In a small cutting head, a slider moves up and down to work two jaws. Design the piece that guides it and carries the lever that lifts it.

Datum: the flat face of the head plate, and on it the lower of two M3 screws that come through the plate. The second screw is 9 mm higher; the plate ends 6 mm below the datum.

- The slider's near face runs 14.1 mm off the plate. It has a slot for two M3 shoulder screws, at heights −15 and −7 mm.
- The lever turns on an M3 shoulder screw 5 mm off the plate, at height 17 mm, square to the slider's travel and parallel to the plate. It lies flat beside the slider's neck, which is 6 mm thick and centred on the screws.
- Moving link heads pass 6.2 mm to either side of the centre.

If the jaws jam wide open, the lever's pivot sees about 440 N. Plant sap and dew reach it. We build 10 a year.

The lever has to lie flat against both the slider's neck and this piece, so the thickness is 6 mm like the neck's. That also leaves 3.2 mm to the link heads on each side.

The rest is a small block, 14 mm deep and 42 mm high, milled from 6061-T6 bar in at least three set-ups, as its holes enter from the front, the back and one side. Its depth leaves 0.1 mm of running play to the slider. The lower end tapers by 2 mm on the plate's side.

All threads are M3 and kept apart by height. The slider's two screws enter the front 8 mm deep, and the two from the plate enter the back 9 mm deep. These depths add up to more than the block's 14 mm, so they could not share a height. The lever's hole goes through sideways, above them all.

In a jam, 440 N at 5 mm from the plate makes 2.2 N m. The mounting screws, 9 mm apart, take that as about 245 N, which M3 holds easily.

The model, in CadQuery:

```python
"""Slider guide. The head plate's face lies at x = 71, with the slider toward -x; the lower mounting screw is at y = 0, z = 75, and z points up."""

import cadquery as cq

WASHERS = {4: (4.3, 9, 0.8), 5: (5.3, 10, 1)}

BLOCK12 = (27, 45.4, 13, 3, 20, 3, 3.5)
CARRIAGE_U = 33
CARRIAGE_T = 10
CARRIAGE_FACE = CARRIAGE_U + CARRIAGE_T
BAR_U = CARRIAGE_FACE + BLOCK12[2]
BAR_T = 15
HEAD_U = BAR_U + BAR_T
FLOAT = 0.1
LINK_T = 3
JAW_W = 10
JAW_SEAT = HEAD_U - WASHERS[4][2]
JAW_U = JAW_SEAT - FLOAT - JAW_W / 2
LINK_U = JAW_U - JAW_W / 2 - FLOAT - LINK_T / 2
SLIDER_T = 6
SLIDER_U = LINK_U - LINK_T / 2 - FLOAT - SLIDER_T / 2
GUIDE_U, GUIDE_T, GUIDE_PINS_H, GUIDE_SCREWS_H = SLIDER_U + SLIDER_T / 2 + FLOAT, 6, (60, 68), (75, 84)
LEVER_PIVOT = (66, 92)

guide = (
    cq.Workplane("XZ")
    .polyline([
        (GUIDE_U, GUIDE_PINS_H[0] - 5),
        (HEAD_U - 2, GUIDE_PINS_H[0] - 5),
        (HEAD_U, 66),
        (HEAD_U, LEVER_PIVOT[1] + 5),
        (GUIDE_U, LEVER_PIVOT[1] + 5),
    ])
    .close()
    .extrude(GUIDE_T / 2, both=True)
    .edges("|Y")
    .fillet(1)
)

pin_holes = (
    cq.Workplane("YZ", origin=(GUIDE_U, 0, 0))
    .pushPoints([(0, h) for h in GUIDE_PINS_H])
    .circle(3 / 2)
    .extrude(8)
)
screw_holes = (
    cq.Workplane("YZ", origin=(HEAD_U, 0, 0))
    .pushPoints([(0, h) for h in GUIDE_SCREWS_H])
    .circle(3 / 2)
    .extrude(-9)
)
pivot_hole = (
    cq.Workplane("XZ")
    .pushPoints([LEVER_PIVOT])
    .circle(3 / 2)
    .extrude(GUIDE_T, both=True)
)

result = guide.cut(pin_holes).cut(screw_holes).cut(pivot_hole)
```
